A model tank's tail needs its exhaust grille, with the hood of the reversing camera above it. It covers a flat metal panel 226 mm wide and 26 mm high.

Measured from the panel's centre and lower edge, two 6.2 mm holes go through at 38 mm either side, 12 mm up. The metal is 4.5 mm thick there. From behind, a 3 x 8 mm thread-forming screw enters each hole; its head bears on a 1 mm steel eye that lies on the metal. The screws hold both the grille and the eyes, and each eye may be pulled with 20 N when the tank is lifted by its upper hull. No screw may stand out at the rear.

The hood is about 15 x 7 mm, in the middle, just above the panel's top edge, with free space ahead of it. Dust, knocks, room temperature. 3,000 a year.

Fine louvres and a small hood at 3,000 a year point to one injection moulding. ABS is tough enough for knocks and takes thread-forming screws.

The plate is 224 mm wide, 1 mm inside the panel at each end, and 1.6 mm thick. Three groups of six louvres, 1 mm high and 1 mm wide, stand on its face and leave the mould in a straight pull.

Two 6 mm spigots reach 4.4 mm into the metal's holes. They place the grille and give the screws their thread in a 2.4 mm hole. The 8 mm screw starts 5.5 mm below the plate's back and ends 2.5 mm above it, so a low boss on the face rises to 2.8 mm and surrounds the tip.

The hood is a block with a blind pocket open to the rear. It reaches forward over the panel's top edge, where nothing is in its way, so it adds no depth behind the tank.

CAD program (FreeCAD, mm):

```python
"""Grille. The exhaust grille with the reversing camera's hood; z = 0 lies on the rear plate."""

import math

import FreeCAD as App
import Part
from FreeCAD import Vector

SIDES = (-1, 1)
wall = 2
fender_y = 113
panel_height, grille_t, hook_y, hook_v, hook_pad = 26, 1.6, 38, 12, 2.5


def box(at, size, z, height):
    return Part.makeBox(*size, height, Vector(at[0] - size[0] / 2, at[1] - size[1] / 2, z))


def oblong(at, size, radius, z):
    arcs = []
    for i, (sx, sy) in enumerate(((1, 1), (-1, 1), (-1, -1), (1, -1))):
        centre = Vector(at[0] + sx * (size[0] / 2 - radius), at[1] + sy * (size[1] / 2 - radius), z)
        arcs.append(Part.makeCircle(radius, centre, Vector(0, 0, 1), 90 * i, 90 * (i + 1)))
    edges = []
    for arc, following in zip(arcs, arcs[1:] + arcs[:1]):
        edges += [arc, Part.makeLine(arc.Vertexes[-1].Point, following.Vertexes[0].Point)]
    return Part.Wire(edges)


def tapered_oblong(at, size, radius, z, height, taper):
    inset = abs(height) * math.tan(math.radians(taper))
    end_size = (size[0] - 2 * inset, size[1] - 2 * inset)
    start = oblong(at, size, radius, z)
    end = oblong(at, end_size, radius - inset, z + height)
    return Part.makeLoft([start, end], True, True)


def tapered_disc(at, d, z, height, taper):
    end_radius = d / 2 - abs(height) * math.tan(math.radians(taper))
    direction = Vector(0, 0, 1 if height > 0 else -1)
    return Part.makeCone(d / 2, end_radius, abs(height), Vector(*at, z), direction)


grille = box((0, panel_height / 2 + 0.5), (2 * fender_y - 2, panel_height), 0, grille_t)

added = []
for x, length in ((-78, 62), (0, 62), (78, 62)):  # louvres
    for i in range(6):
        added.append(box((x, panel_height / 2 + 4 * (i - 2.5)), (length, 1), grille_t, 1))

added.append(tapered_oblong((0, panel_height + 3.7), (15, 7), 1, grille_t, -6, 1.5))
pocket = tapered_oblong((0, panel_height + 3.7), (11.8, 3.8), 0.5, -3, 4.7, -1.5)
added.append(box((0, panel_height + 0.4), (15, 1.6), 0, grille_t))

holes = []
for s in SIDES:
    added.append(tapered_disc((s * hook_y, hook_v), 6, 0, 0.1 - wall - hook_pad, 1))
    added.append(tapered_disc((s * hook_y, hook_v), 6, grille_t, 1.2, 3))
    holes.append(Part.makeCylinder(2.4 / 2, 9, Vector(s * hook_y, hook_v, grille_t + 2 - 9)))

grille = grille.multiFuse(added).removeSplitter()
grille = grille.cut([pocket] + holes).removeSplitter()

result = grille
Part.show(result)
```
